We build our own drone motors, 12,000 a year, and this is the fixed part that everything else is built on. Heights are from the arm's top face, on the motor axis.

- Arm: four M3 screws come up on a 19 mm circle and end 3.5 mm above the face.
- Stator: bore 14 mm, standing from 7 to 22 mm. Its windings reach down to 4.8 mm and mustn't be touched.
- Bearings: two 685 (5 x 11 x 5), as far apart as possible. The shaft has a collar, 8.5 mm across, at 24 mm.
- The turning bell, 34 mm inside, starts at 6 mm.

The propeller pulls up with 45 N at peak, through the lower bearing's inner ring. Landing shocks push down through the upper one. The torque is 0.9 N m. The windings run hot, and the bearings must not creep out of place.

A foot and a tube in one piece keep the bearings and the stator on one axis. The tube is turned from 7075-T6 bar, and the foot's outline is then milled.

The foot is 4 mm thick. The screws get 3.5 mm of thread, and the windings clear it by 0.8 mm. Only four lobes remain round the screws, with about 1.6 mm of metal outside each thread.

The stator is bonded on a 13.96 mm diameter and stands on a 15.4 mm shoulder at 7 mm. The tube ends at 23.5 mm, just under the shaft's collar, which puts the bearings' centres 18 mm apart.

Each bearing enters from its own end and stops at a shoulder, where the bore drops to 9 mm. Upward pull pushes the lower bearing against its shoulder, and landing shocks do the same to the upper one. So the fits carry no thrust. The seats are 10.99 mm with an M6 tolerance, for a light press with retaining compound, which holds when the aluminium grows with heat.

The model, in build123d:

```python
"""Motor base. A four-lobed foot with M3 on a 19 mm circle, and the tube that carries stator and bearings."""

import math
from build123d import *

M3 = 3
MOTOR_PCD = 19
STATOR_BORE = 14
STATOR_Z = 7
GLUE = 0.02
FOOT_H, FOOT_LOBE, FOOT_WAIST, SHOULDER_D = 4, (16.2, 3.2), (8, 8), 15.4  # the foot's corners as (distance, radius)
BEARING_D = 11
BEARING_W = 5
BEARING_SEAT = BEARING_D - 0.01
TUBE_H, TUBE_BORE, LOWER_BEARING_Z = 23.5, 9, 0.5
UPPER_BEARING_Z = TUBE_H - BEARING_W
LEAD_IN = 0.3


def polar(r, degrees):
    return r * math.cos(math.radians(degrees)), r * math.sin(math.radians(degrees))


def rounded(corners, radius=0):
    """A face through (x, y, radius) corners; a radius shrinks where its two sides are too short for it."""
    points = [Vector(c[0], c[1]) for c in corners]
    count = len(points)
    sides = [points[(i + 1) % count] - points[i] for i in range(count)]
    turns = [math.radians(sides[i - 1].get_angle(sides[i])) for i in range(count)]
    wanted = [(c[2] if len(c) > 2 else radius) * math.tan(turn / 2) for c, turn in zip(corners, turns)]
    room = [min(1, sides[i].length / max(wanted[i] + wanted[(i + 1) % count], 1e-9)) for i in range(count)]
    cut = [wanted[i] * min(room[i - 1], room[i]) for i in range(count)]
    edges = []
    for i in range(count):
        back, ahead = sides[i - 1].normalized(), sides[i].normalized()
        start, end = points[i] + ahead * cut[i], points[(i + 1) % count] - ahead * cut[(i + 1) % count]
        if cut[i] > 1e-6:
            edges.append(Edge.make_tangent_arc(points[i] - back * cut[i], back, start))
        if (end - start).length > 1e-6:
            edges.append(Edge.make_line(start, end))
    face = Face(Wire(edges))
    return face if face.normal_at().Z > 0 else -face


def revolved(profile, axis=Axis.Z):
    """Adds a turned body from its (radius, z) profile to the part being built."""
    revolve(Plane.XZ * rounded(profile), axis)


MOTOR_HOLES = [polar(MOTOR_PCD / 2, 45 + 90 * k) for k in range(4)]
STATOR_SEAT_R = STATOR_BORE / 2 - GLUE
BASE_OUTSIDE = [(SHOULDER_D / 2, FOOT_H), (SHOULDER_D / 2, STATOR_Z), (STATOR_SEAT_R, STATOR_Z), (STATOR_SEAT_R, TUBE_H - LEAD_IN), (STATOR_SEAT_R - LEAD_IN, TUBE_H)]

seat, bore, lower = BEARING_SEAT / 2, TUBE_BORE / 2, LOWER_BEARING_Z + BEARING_W
with BuildPart() as part:
    with BuildSketch():
        add(rounded([(*polar(distance, 45 * k), r) for k, (distance, r) in enumerate((FOOT_WAIST, FOOT_LOBE) * 4)]))
        Circle(seat + 1, mode=Mode.SUBTRACT)
        with Locations(*MOTOR_HOLES):
            Circle(M3 / 2, mode=Mode.SUBTRACT)
    extrude(amount=FOOT_H)
    revolved([(seat + LEAD_IN, 0), (SHOULDER_D / 2, 0), *BASE_OUTSIDE, (seat + LEAD_IN, TUBE_H), (seat, TUBE_H - LEAD_IN), (seat, UPPER_BEARING_Z),
              (bore, UPPER_BEARING_Z), (bore, lower), (seat, lower), (seat, LEAD_IN)])

result = part.part
```
